Each finger of a robot hand is pulled shut by a nut on a lead screw. This short piece joins the nut to the finger.

Datum: the nut's pin, 2.5 mm thick and fixed in the nut, across a slot 3.1 mm wide. You turn on it, 14° one way and 6° the other.

The finger's pin is 19 mm away and parallel, 2.5 × 12 mm. It must be fixed in your piece, centred. Its ends bear in the finger's two cheeks, which stand about 8.7 mm apart.

The pull reaches 300 N when someone pushes a straight finger back; pushing loads are small. It works greased, indoors, out of sight. Four per hand make 6,000 a year.

One end must be thin and the other wide, so a flat stamping won't do, and milling 6,000 small T-shapes a year is slow. Metal injection moulding in 316 stainless gives the form directly, and only the two eyes are reamed.

The shank is 3 mm thick, to swing in the 3.1 mm slot. Its eye has a radius of 2.4 mm round a 2.54 mm running hole. That is the weakest section in plain tension: 300/(2 × 1.13 × 3) = 44 MPa.

The other end is a round crosshead, 8.4 mm long, with the pin pressed in. It nearly fills the space between the cheeks. With under 0.2 mm free on each side, the pin is sheared rather than bent. The crosshead itself is bent, and is stressed more than the eye: each cheek's 150 N acts about 3.7 mm out from the shank, and a 4.8 mm round with a 2.48 mm hole has a section modulus of 10.1 mm³, so 150 × 3.7/10.1 = 55 MPa. Sintered 316 yields from about 140 MPa, so both ends hold.

The part in CadQuery (millimetres):

```python
"""Connector."""

import math
import cadquery as cq

RUN = 0.04  # play of a pin in a reamed eye
PIN = 2.5
PIN_GRIP = 0.02
TIGHT = PIN - PIN_GRIP
EYE = 2.4
CONNECTOR_L, CONNECTOR_T, CONNECTOR_HEAD = 19, 3, 8.4


def connector_blank():
    ra, rb = EYE, EYE - 0.6
    spread = math.acos((ra - rb) / CONNECTOR_L)
    across, up = math.sin(spread), math.cos(spread)
    limb = (
        cq.Workplane("YZ")
        .moveTo(-ra * across, ra * up)
        .threePointArc((0, -ra), (ra * across, ra * up))
        .lineTo(rb * across, CONNECTOR_L + rb * up)
        .lineTo(-rb * across, CONNECTOR_L + rb * up)
        .close()
        .extrude(CONNECTOR_T / 2, both=True)
    )
    head = (
        cq.Workplane("YZ")
        .center(0, CONNECTOR_L)
        .circle(EYE)
        .extrude(CONNECTOR_HEAD / 2, both=True)
    )
    return limb.union(head)


def cross(p, d, width):
    """A pin hole across a limb."""
    return cq.Workplane("YZ").center(*p).circle(d / 2).extrude(width / 2 + 0.5, both=True)


result = (
    connector_blank()
    .cut(cross((0, 0), PIN + RUN, CONNECTOR_T))
    .cut(cross((0, CONNECTOR_L), TIGHT, CONNECTOR_HEAD))
)
```
